- This shaft drives the legs of a walking toy through a crank at each end. Both cranks are the same acetal moulding, and their throws must stand 180° apart without a jig setting the angle.
- Positions along the shaft, from the toy's mid-plane, in mm:
  - left crank: hub from −9.5 out to a blind end at −15.7
  - coil spring: 3.8 inside, 4.8 outside, pushing with 9.3 N between the shaft at −8.7 and the gear
  - output gear: 4.2 to 6.5, bore 3.7, free to turn when the clutch slips
  - nylon clutch ring: 6.5 to 9.5, must turn with the shaft and not slide inward
  - right crank: hub from 9.5 to a blind end at 15.7
- The cranks' hubs run in the bearings; their bores and the ring's are made to suit the shaft.
- Torque up to 90 mN·m at 84 rpm, greased, indoors.
- 200,000 a year.

The gear's 3.7 mm bore and the spring's 3.8 mm inside settle the diameter at 3.6 mm. The length is 31 mm, which leaves 0.2 mm before each crank's blind end.

Two flats, 0.55 mm deep and on opposite sides, set the cranks 180° apart. The right flat starts at 6.5 mm, so its shoulder also stops the clutch ring, while the gear runs on full round. If one crank takes all 90 N·mm, the edge of its 2.6 × 6 mm flat presses the acetal with about 27 MPa, which it can bear. The nylon ring is worse off: it always takes the whole torque, on 3 mm of flat, so the edge presses it with 3 × 90/(3 × 1.3²) = 53 MPa, and moist nylon yields at about 45 MPa. The edge beds in until the load lies evenly on half the flat's width, at 2 × 90/(3 × 1.3²) = 36 MPa; there the ring holds, with a trace of play. The steel, taken as a 3.05 mm round at the flat, sees 16 × 90/(π × 3.05³) = 16 MPa in shear.

A 5 mm collar, 0.8 mm thick, carries the spring on one face and stops the left crank on the other.

Cold heading suits 200,000 a year: the collar takes only 0.7 mm of extra wire, where turning would cut the whole shaft down from 5 mm bar. The die forms one flat and a trim cuts the other. Zinc, 5 µm thick, keeps off rust.

CAD program (CadQuery, mm):

```python
"""Crankshaft. Two opposed flats set the cranks 180 degrees apart; the right one also drives the clutch ring, which stops on its shoulder."""

import cadquery as cq

SHAFT_D, SHAFT_FLAT, SHAFT_HALF, COLLAR_D, COLLAR_Y = 3.6, 0.55, 15.5, 5.0, (-9.5, -8.7)
OUTPUT_Y = (4.2, 6.5)


def collared(d, half, collar_d, collar):
    """The profile of a headed shaft: chamfered ends and one collar."""
    r = d / 2
    return [(0, -half), (r - 0.3, -half), (r, 0.3 - half), (r, collar[0]), (collar_d / 2, collar[0]), (collar_d / 2, collar[1]), (r, collar[1]), (r, half - 0.3), (r - 0.3, half), (0, half)]


SHAFT_PROFILE = collared(SHAFT_D, SHAFT_HALF, COLLAR_D, COLLAR_Y)
SHAFT_FLATS = {1: (-SHAFT_HALF, COLLAR_Y[0]), -1: (OUTPUT_Y[1], SHAFT_HALF)}  # by the side, along x, that each looks to


def beyond_flat(side, start, end):
    face = SHAFT_D / 2 - SHAFT_FLAT
    return cq.Workplane("XY", origin=(side * (face + SHAFT_D) / 2, 0, start)).box(
        SHAFT_D - face, 2 * SHAFT_D, end - start, centered=(True, True, False)
    )


shaft = cq.Workplane("XZ").polyline(SHAFT_PROFILE).close().revolve(360, (0, 0), (0, 1))
for side, span in SHAFT_FLATS.items():
    shaft = shaft.cut(beyond_flat(side, *span))

result = shaft
```
